- Driven wheel of a toothed belt that turns the hollow input of a robot's forearm reducer.
- Datum: the shoulder on the reducer's input, heights outward.
- Input hub: 45 mm across, 20 mm long, smooth, with no key.
- Belt: HTD 5M, 84 teeth, 9 mm wide, its middle 6 mm from the shoulder.
- The motor's pulley has 30 teeth and two flanges, about 122 mm away. The drive must slow down 4:3.
- Peak torque here 2.2 N m, at up to 3,600 rpm.
- A fixed cover lies 23 mm from the shoulder.
- Dry, closed room, 0 to 45 °C. The belt is changed in the field.
- 1,000 a year.

A 4:3 reduction from 30 teeth needs 40. Over its teeth the wheel is 62.5 mm across. Aluminium 6061-T6 keeps the fast-turning mass low, and the belt's pull is only 2.2 / 0.032 = 69 N.

The toothed part is 12 mm wide, so a 9 mm belt has 1.5 mm to spare on each side. The motor's pulley already guides the belt, so this one needs no flanges and the belt slips off sideways.

A plain hub, 8 mm long, carries an M4 set screw. At 1 kN of thrust, the screw's point and the bore opposite it hold about 2 × 0.15 × 1,000 = 300 N, against 98 N needed at the 45 mm bore. The hub is 57 mm across, just below the groove floors, so the cutter runs out clear of it. The whole is 20 mm long and stays 3 mm off the cover.

It is turned, the grooves are milled, and it is anodised.

CAD program (CadQuery, mm):

```python
"""J4 pulley."""

import math
import cadquery as cq

EDGE_BREAK = 0.4
J4_TEETH = 40

pitch = 5
teeth = J4_TEETH
width = 12
w, depth = 3, 2.15  # HTD 5M: width, depth

hub_r, bore_r = 57 / 2, 45 / 2
height = width + 8


def pulley_radius(pitch, teeth):
    """Over the teeth of an HTD pulley."""
    return round(pitch * teeth / (2 * math.pi) - {3: 0.38, 5: 0.57}[pitch], 2)


r = pulley_radius(pitch, teeth)

# half section (r, z), its edges broken
body = (
    cq.Workplane("XZ")
    .polyline([
        (bore_r + EDGE_BREAK, 0),
        (r - EDGE_BREAK, 0),
        (r, EDGE_BREAK),
        (r, width - EDGE_BREAK),
        (r - EDGE_BREAK, width),
        (hub_r, width),
        (hub_r, height - EDGE_BREAK),
        (hub_r - EDGE_BREAK, height),
        (bore_r + EDGE_BREAK, height),
        (bore_r, height - EDGE_BREAK),
        (bore_r, EDGE_BREAK),
    ])
    .close()
    .revolve(360, (0, 0, 0), (0, 1, 0))
)

# The round-bottomed grooves of an HTD pulley
inner, outer = r - depth, r + w + w / 2
grooves = (
    cq.Workplane("XY")
    .polarArray((inner + outer) / 2, 0, 360, teeth)
    .slot2D(outer - inner, w)
    .extrude(width)
)

# set screw
set_screw = cq.Workplane("YZ", origin=(hub_r, 0, 16)).circle(4 / 2).extrude(-8)

result = body.cut(grooves).cut(set_screw)
```
